- Turned and pushed by a fingertip to set a value and to start or stop a bench shaker.
- Datum: the panel's face, z outward.
- Shaft: 6 mm D, 4.5 mm across the flat, ending at z 9.5. The flat starts at z 2.5.
- A conical neck round the shaft, 18 mm across at its foot and with a 10.4 mm bore at its top, rises to z 5. Liquid running down the panel must pass outside it.
- Detent torque 10 N mm. Push 5 to 7 N over 0.5 mm.
- Moving clamps pass over the upper part of the knob at z 18 and above.
- The user must feel and see which way it has turned.
- Wet or gloved hands, ethanol wipes.
- 6,000 a year.

The knob has to grip a D shaft and roof over the neck, so I make it a hollow cap, injection moulded in ABS.

It is 29 mm across, which makes 10 N mm of detent torque light: under 1 N at the rim. The top is at z 11.5, well below the passing clamps. The skirt stops 1 mm above the panel, so the 0.5 mm push leaves 0.5 mm. It overlaps the neck by 4 mm in height, which keeps runs of liquid outside.

Skirt and top are 2 mm thick, with R1 between them inside. A 9 mm hub reaches down the shaft to z 3, just inside the neck and still on the flat.

The D bore has 0.1 mm of play all round, and four small ribs stand 0.1 mm into the shaft. They crush on assembly and take up the tolerance of both parts. An oval dimple near the rim shows the position.

The model, in CadQuery:

```python
"""Control knob. z = 0 is the panel's face."""

import math
import cadquery as cq

KNOB_D = 29
KNOB_H = 11.5
KNOB_GAP = 1
KNOB_WALL = 2
KNOB_DRAFT = 2
DIMPLE_R, DIMPLE_L, DIMPLE_W = 8.5, 5.5, 3
KNOB_PLAY, RIB_R, RIB_CRUSH = 0.1, 0.5, 0.1  # four crush ribs grip the shaft
KNOB_FILLET = KNOB_WALL / 2  # inside the skirt
ENCODER_FLAT = 7


def polar(r, angle):
    return r * math.cos(math.radians(angle)), r * math.sin(math.radians(angle))


def knob_outside():
    outside = (
        cq.Workplane("XY", origin=(0, 0, KNOB_GAP))
        .circle(KNOB_D / 2)
        .extrude(KNOB_H - KNOB_GAP, taper=KNOB_DRAFT)
        .edges(">Z")
        .fillet(1)
    )
    dimple = (
        cq.Workplane("XY", origin=(0, DIMPLE_R, KNOB_H))
        .slot2D(DIMPLE_L, DIMPLE_W, 90)
        .extrude(-0.4, taper=20)
    )
    return outside.cut(dimple)


ceiling, grip = KNOB_H - KNOB_WALL, ENCODER_FLAT - 0.5
inside = (
    cq.Workplane("XY", origin=(0, 0, KNOB_GAP))
    .circle(KNOB_D / 2 - KNOB_WALL)
    .extrude(ceiling - KNOB_GAP, taper=KNOB_DRAFT)
    .edges(">Z")
    .fillet(KNOB_FILLET)
)
top = cq.Workplane("XY", origin=(0, 0, ceiling))
post = top.circle(4.5).extrude(-grip, taper=1)

# for the encoder's 6 mm D shaft, 4.5 across its flat
rib = RIB_R - RIB_CRUSH
flat = top.center(0, 1.5 + KNOB_PLAY + 3 / 2).rect(7, 3).extrude(-grip)
ribs = (
    cq.Workplane("XY", origin=(0, 0, ceiling))
    .pushPoints([polar(3 + rib, a) for a in (0, 180, 270)] + [(0, 1.5 + rib)])
    .circle(RIB_R)
    .extrude(-grip)
)
bore = (
    cq.Workplane("XY", origin=(0, 0, ceiling))
    .circle(3 + KNOB_PLAY)
    .extrude(-grip)
    .cut(flat)
    .cut(ribs)
)
lead_in = cq.Solid.makeCone(3.5, 3.2, 1, pnt=cq.Vector(0, 0, ceiling - grip))

result = knob_outside().cut(inside).union(post).cut(bore).cut(cq.Workplane(obj=lead_in))
```
